This rail guides a machine-tool carriage on two rows of 6.35 mm balls, whose centres run 14.5 mm either side of the middle and 19 mm above the bed. It sits on a 28 mm wide, 640 mm long seat against a shoulder with an R1 corner, held by M8 socket screws from above at 80 mm pitch, 40 mm from the ends. The carriage's inner faces are 15 mm from the middle and 26 mm above the bed. Along each row travel a 1.5 mm square wire, centred 10 mm from the middle, and a 1.5 mm high tongue reaching in to 10.8 mm, both at ball height. Seal lips slide on the top and sides, 0.2 mm tight; lower lips, 12.9 mm from the middle and 8.75 mm up, need 0.4 mm of bend. The carriage is slid on from either end and loads the rail with 40 kN down, up or sideways. 50,000 are needed a year.

Rolling contact needs a hard surface, but the screw holes can stay soft. So the rail is 100Cr6 drawn profile, sawn, drilled, induction hardened and form ground.

Each groove is a gothic arch of two 3.3 mm arcs, 0.52 of the ball's diameter, which bears at 45 degrees and takes load in every direction. A 2.2 mm slot at its root reaches to 8.8 mm from the middle. It clears wire and tongue by 0.35 mm on each side and gives the grinding wheel a run-out.

The top is 25 mm high, 1 mm under the carriage. A waist 0.7 mm deep gives the lower lips their 0.4 mm of bend. Counterbores of 14 x 12 mm sink the screw heads; they leave 1.8 mm to the slot, the weak place in lift.

Both ends taper by 1.5 mm at 30 degrees, deeper than the waist, to lead the lips on. Short cones do the same for the balls. A 1.2 mm foot chamfer clears the shoulder's corner.

The part in build123d (millimetres):

```python
"""Rail."""

import math
from build123d import *

SIDES = (1, -1)
RAIL_L = 640
END_EDGE, END_ANGLE = 1.5, 30  # top and sides taper past the waist at both ends, and lead the seals' lips on
END_L = END_EDGE / math.tan(math.radians(END_ANGLE))
LEAD_IN, LEAD_IN_L = 0.3, 1.5  # a cone in each groove does so for the balls
RAIL_W, RAIL_H = 28, 25
RAIL_EDGE, FOOT_EDGE = 1, 1.2  # the foot clears a corner of R1 at the bed's shoulder
WAIST_Z0, WAIST_Z1, WAIST_DEEP = 5, 12, 0.7
BOLT_PITCH, BOLTS = 80, 8
BOLT_D, BOLT_HEAD_D, BOLT_HEAD_DEEP = 9, 14, 12
SLOT_W, SLOT_Y = 2.2, 8.8  # the retaining wire and the carriage's tongues run free in this slot
BALL_D = 6.35
RUN_GAP = 1  # between rail and carriage body
BALL_Y, BALL_Z = (RAIL_W + RUN_GAP) / 2, 19
ROWS = [(side * BALL_Y, BALL_Z) for side in SIDES]
ARC_R = 0.52 * BALL_D
ARC_SHIFT = (ARC_R - BALL_D / 2) * math.sin(math.radians(45))
CORNER_R = 0.5


def raceway(root, stock=0):
    """Gothic arch round the ball, its root toward the rail (-1) or the carriage (+1)."""
    with BuildSketch() as arch:
        with Locations((BALL_Y - root * ARC_SHIFT, BALL_Z + ARC_SHIFT)):
            Circle(ARC_R - stock)
        with Locations((BALL_Y - root * ARC_SHIFT, BALL_Z - ARC_SHIFT)):
            Circle(ARC_R - stock, mode=Mode.INTERSECT)
    return arch.sketch


def rail_outline(stock=0):
    """The rail's section without its grooves; stock stands on the faces that are ground."""
    side, waist = RAIL_W / 2 + stock, RAIL_W / 2 - WAIST_DEEP
    foot_edge, top_edge, step = FOOT_EDGE + 2 * stock, RAIL_EDGE + 2 * stock, WAIST_DEEP + stock
    foot, top = -stock, RAIL_H + stock
    half = [(side - foot_edge, foot), (side, foot + foot_edge), (side, WAIST_Z0 - stock), (waist, WAIST_Z0 - stock + step),
            (waist, WAIST_Z1 + stock - step), (side, WAIST_Z1 + stock), (side, top - top_edge), (side - top_edge, top)]
    with BuildSketch() as outline:
        Polygon(*half, *[(-y, z) for y, z in reversed(half)], align=None)
    return outline.sketch


def wire_slots(play=0):
    with BuildSketch() as slots:
        with Locations(*ROWS):
            RectangleRounded(2 * (BALL_Y - SLOT_Y - play), SLOT_W - 2 * play, CORNER_R)
    return slots.sketch


def rail_section(stock=0):
    groove = raceway(-1, stock)
    with BuildSketch() as section:
        add(rail_outline(stock))
        add([groove, groove.mirror(Plane.YZ)], mode=Mode.SUBTRACT)
        add(wire_slots(), mode=Mode.SUBTRACT)
    return section.sketch


with BuildPart() as rail:
    with BuildSketch(Plane.YZ):
        add(rail_section())
    extrude(amount=RAIL_L / 2, both=True)
    with BuildPart(mode=Mode.INTERSECT):
        for x, edge in ((0, -END_EDGE), (RAIL_L / 2 - 2 * END_L, -END_EDGE), (RAIL_L / 2, END_EDGE)):
            with BuildSketch(Plane.YZ.offset(x)):
                Rectangle(RAIL_W - 2 * edge, 2 * (RAIL_H - edge))
        loft(ruled=True)
        mirror(about=Plane.YZ)
    with PolarLocations(0, 2), Locations(Plane.YZ.offset(RAIL_L / 2 - LEAD_IN_L)):
        with Locations(*ROWS):
            Cone(BALL_D / 2 - LEAD_IN, BALL_D / 2 + LEAD_IN, 2 * LEAD_IN_L, mode=Mode.SUBTRACT)
    with Locations((0, 0, RAIL_H)), GridLocations(BOLT_PITCH, 0, BOLTS, 1):
        CounterBoreHole(BOLT_D / 2, BOLT_HEAD_D / 2, BOLT_HEAD_DEEP)

result = rail.part
```
